- Brings the light of eleven lamps on a circuit board to the windows of a hand controller. Datum: the controller's centre, on the inner face of its 2 mm front wall; x across, y up.
- Five windows of 4 × 4.2 mm lie on a 27 mm radius about (2, 3), from 66° to 114°.
- Four bars of 15 × 3 mm lie at x = 3, y = −24 to −40.8, with 5.6 mm pitch.
- A 2.6 mm dot is at (13.6, −24), and a 16 × 4 mm window at (0, 38).
- Each lamp sits behind its window's centre, except the top one, at (−9.5, 37).
- The wall's holes are 0.05 mm larger all round than the windows' sizes above.
- The board's face is 16.4 mm behind the wall.
- A push button fills x = −10.2 to 16.2 and y = −15 to 15.
- Dust must stay out. 3,000 a year.

Eleven loose lenses would mean eleven small pieces to place in each controller. I mould them as one, in clear polycarbonate.

Every window gets a raised pad that fills the wall's full 2 mm and ends flush. Glue between the wall and the webs behind it holds the guide and shuts the 0.05 mm gap round each pad, which keeps dust out. So the webs reach past every pad. At the top window the web runs up to y = 40.6, 0.55 mm past the wall's hole; if it ended at y = 39.8, 0.2 mm short of the pad's upper edge, it would leave the gap open there. Behind each pad but those of the four bars, a round pipe runs down to its lamp, 3.2 mm thick at the top and tapering by 1.5° a side so that it leaves the mould. It stops 1.6 mm above the board. The top window's pipe stands just past the window's end, over its lamp. A plain pipe would leave that window mostly dark: light in the pipe keeps within 39° of its axis, so it would reach at most 2.5 mm of the window's 16 mm, and the rest would strike the wall. So the pipe's head has a 45° face that throws the light sideways into a bar 3.2 mm deep behind the whole window, and the bar's frosted back sends it forward. The face ends at x = −8.6, which leaves a glued edge of 0.55 mm beside the window's hole. It reflects only against air, so the glue must stay off it. Light that leans more than 6° away from the window still passes through the face and is lost, so this window will be dimmer than the others.

Round pipes would light the four bars only in the middle: within the same 39°, the light of a pipe spreads over about 8 mm of the 15 mm. So their pipes are flat fans, 2.5 mm wide at the foot and 15 mm at the pad, which end at the same height over the board. These four pads have frosted fronts, so that the light that arrives aslant at a bar's ends is seen from the front too.

Thin webs join the pads behind the wall. They are 1.15 mm thick, so that little light crosses between neighbours. Some will, and the five windows on the arc lie closest together, 1.2 mm apart.

The push button splits the windows into an upper and a lower group. A strip 1.4 mm wide passes it at x = 16.6, clearing it by 0.4 mm, and makes the two groups one piece. By itself it would overlap the upper web by only 0.4 mm in width and 0.5 mm in depth, and that neck would snap in the hand. So a crossbar 1.5 mm wide and as deep as the strip ties it to the web at each end. The upper one runs from x = 8 to 18 at y = 23 to 24.5. The lower one starts at x = 11, 0.5 mm clear of the first bar's fan, so that it draws no light from it.

CAD program (CadQuery, mm):

```python
"""Light guide. A pipe stands over each lamp, and takes its light to its own window.

z points out of the controller's face; z = 0 lies 14 mm behind the inner face of the front wall."""

import math
import cadquery as cq

BOARD_T = 1.6


def tile(w, h, r):
    return cq.Sketch().rect(w, h).vertices().fillet(r)


def plate(x0, x1, y0, y1, z0, z1, r=0):
    """A flat piece whose upright edges may be rounded."""
    piece = cq.Workplane(origin=(x0, y0, z0)).box(x1 - x0, y1 - y0, z1 - z0, centered=False)
    return piece.edges("|Z").fillet(r) if r else piece


REMOTE_FRONT = 16
REMOTE_WALL = 2
REMOTE_BOARD_Z = -4
LAMP_ARC, ZONE_LAMPS, STATUS_LAMP, TOP_LAMP = (2, 3, 27), [(3, -24 - 5.6 * k) for k in range(4)], (13.6, -24), (-9.5, 37)
LAMP_ANGLES = (114, -48, 5)  # first angle, sweep, number of lamps

SWITCH_Z = REMOTE_BOARD_Z + BOARD_T

top = REMOTE_FRONT - REMOTE_WALL
back = top - 0.05
window_t = REMOTE_FRONT - back

guide = (
    plate(-14, 17, 23, 33.4, top - 1.2, back, 2)
    .union(plate(-8.5, 9, 33, 40.6, top - 1.2, back, 1))
    .union(plate(-6, 15.4, -42.8, -21.5, top - 1.2, back, 2))
)

# Windows
arc_window = plate(-4 / 2, 4 / 2, -4.2 / 2, 4.2 / 2, 0, window_t, 0.6).val()
guide = (
    guide
    .union(
        cq.Workplane(origin=(LAMP_ARC[0], LAMP_ARC[1], back))
        .polarArray(LAMP_ARC[2], *LAMP_ANGLES)
        .eachpoint(lambda loc: arc_window.moved(loc), useLocalCoordinates=True)
    )
    .union(cq.Workplane(origin=(0, 0, back)).pushPoints(ZONE_LAMPS).placeSketch(tile(15, 3, 1.2)).extrude(window_t))
    .union(cq.Workplane(origin=(0, 0, back)).pushPoints([STATUS_LAMP]).circle(2.6 / 2).extrude(window_t))
    .union(cq.Workplane(origin=(0, 38, back)).placeSketch(tile(16, 4, 0.6)).extrude(window_t))
)

# the strip past the push button, and its crossbars
guide = (
    guide
    .union(plate(16.6, 18, -25, 26, top - 2.7, top - 0.7))
    .union(plate(8, 18, 23, 24.5, top - 2.7, top - 0.7))
    .union(plate(11, 18, -23, -21.5, top - 2.7, top - 0.7))
)

# Pipes, drafted towards their lamps
pipe_z = SWITCH_Z + 1.6
pipe_h = top - 1 - pipe_z
pipe = cq.Solid.makeCone(3.2 / 2 - pipe_h * math.tan(math.radians(1.5)), 3.2 / 2, pipe_h)
guide = guide.union(
    cq.Workplane(origin=(LAMP_ARC[0], LAMP_ARC[1], pipe_z))
    .polarArray(LAMP_ARC[2], *LAMP_ANGLES)
    .eachpoint(lambda loc: pipe.moved(loc), useLocalCoordinates=True)
).union(
    cq.Workplane(origin=(0, 0, pipe_z))
    .pushPoints([STATUS_LAMP, TOP_LAMP])
    .eachpoint(lambda loc: pipe.moved(loc), useLocalCoordinates=True)
)

for x, y in ZONE_LAMPS:  # fans, as wide as their pads, whose fronts are frosted
    guide = guide.union(
        cq.Workplane(origin=(x, y, pipe_z)).rect(2.5, 2.5).workplane(offset=pipe_h).rect(15, 3.2).loft()
    )

# The bar behind the top window has a frosted back; the 45 degree face over the pipe turns the light into it
bar_w, bar_d, bar_h = 8.4 + 11.5, 40.1 - 35, 3.2
draft = bar_h * math.tan(math.radians(1.5))
guide = guide.union(
    cq.Workplane(origin=((8.4 - 11.5) / 2, (35 + 40.1) / 2, top - 3.25))
    .rect(bar_w - 2 * draft, bar_d - 2 * draft)
    .workplane(offset=bar_h)
    .rect(bar_w, bar_d)
    .loft()
)
guide = guide.cut(
    cq.Workplane("XZ", origin=(0, 34, 0))
    .polyline([(-8.6, top - 0.05), (-8.6, top + 1), (-13, top + 1), (-13, top - 4.45)])
    .close()
    .extrude(-7)
)

result = guide
```
